We need the piece that a key lock turns behind a door's frame to hold the door shut. One design serves three locks on an indoor coin-operated game, so 900 a year.

Datum is the lock's axis. The lock ends in a 6.0 mm square, 2.94 mm long, with an M4 thread in it; the screw's head is 8 mm across. On the steel service door the frame's edge is 20 mm from the axis, on the two front locks 29.5 mm. Turned by 90°, the piece must clear both edges. At the front locks there is free room up to 48 mm from the axis.

A player may tug with 50 N at a single lock, and the frame's edge then pushes the piece back.

The piece is a short cantilever, so its thickness matters most. I laser-cut it from 3.04 mm DC01 steel and zinc plate it. That is 0.1 mm more than the lock's square is long, so the screw clamps the plate and not the square's end.

It is a plain slot shape, 16 mm wide with 30 mm between the end centres. It reaches 38 mm from the axis: 18 mm past the near edge and 8.5 mm past the far one. Turned away, it takes up only 8 mm beside the axis and clears both.

The weakest section is beside the 6.2 mm square hole, where 9.8 mm of width is left. At the front door 50 N × 29.5 mm over 9.8 × 3.04²/6 = 15.1 mm³ gives 98 MPa, below the steel's 140 MPa. Round ends leave no corner to catch a hand or a cable.

CAD program (CadQuery, mm):

```python
"""Cam tongue."""

import cadquery as cq

GA11 = 3.04

result = (
    cq.Workplane("XY")
    .pushPoints([(15, 0)])
    .slot2D(30 + 16, 16)
    .extrude(GA11)
    .cut(cq.Workplane("XY").rect(2 * 3.1, 2 * 3.1).extrude(GA11))
)
```
